A servo motor's rotor is balanced by removing metal at both ends of its magnet core. This part supplies that metal, and also closes the end of the core.

- Seat: steel shaft, 22 h6. The part must stay tight from -20 to 100 °C, at 6,000 rpm.
- It lies flat against the core. The ends of ten magnets, set between 33.8 and 39.8 mm across, touch it or stand just off it, so it must not short their field.
- Each end must allow at least 8 g mm of correction.
- In front it fills the 4 mm between the core and a 26 mm shaft shoulder; behind the core 4.5 mm is free.
- The rotor passes through a 41 mm stator bore when the motor is put together.
- 16,000 a year, two to a motor.

Steel would carry the magnets' field round their ends, so the ring is brass. Brass is also heavy, which makes each balancing hole count, and it turns quickly from bar.

It is 39 mm across, just inside the magnets' outer diameter, so it covers most of their end faces and still clears the 41 mm bore by 1 mm all round. The front shoulder fixes the thickness at 4 mm. A hole 4 mm across and 2.5 deep, plus 1.2 mm for the drill's point, ends 0.3 mm short of the core. At a radius of 16.5 mm it takes out 0.31 g, or 5.1 g mm. Two side by side give about 10.

The bore is 21.95, an interference of 0.05 mm, and the ring goes on warm. Brass outgrows the shaft by about 0.015 mm at 100 °C, so the nominal fit keeps 0.035. The loosest fit keeps almost nothing, and relies on the ring's bond to the core. All edges are broken by 0.3 mm.

The part in build123d (millimetres):

```python
"""Balance ring."""

from build123d import *

EDGE = 0.3  # broken edges of turned rings
BALANCE_D = 39
BALANCE_T = 4
PRESS = 0.05  # interference of the balance rings, which go on warm
CORE_SEAT = 22


def ring(bore, outside, length, edge=0):
    """The section of a plain ring that stands on z = 0, with broken edges."""
    with BuildSketch(Plane.XZ) as half:
        with Locations((bore / 2, 0)):
            Rectangle((outside - bore) / 2, length, align=Align.MIN)
        if edge:
            chamfer(half.vertices(), edge)
    return half.sketch


with BuildPart() as balance:
    revolve(ring(CORE_SEAT - PRESS, BALANCE_D, BALANCE_T, EDGE))

result = balance.part
```
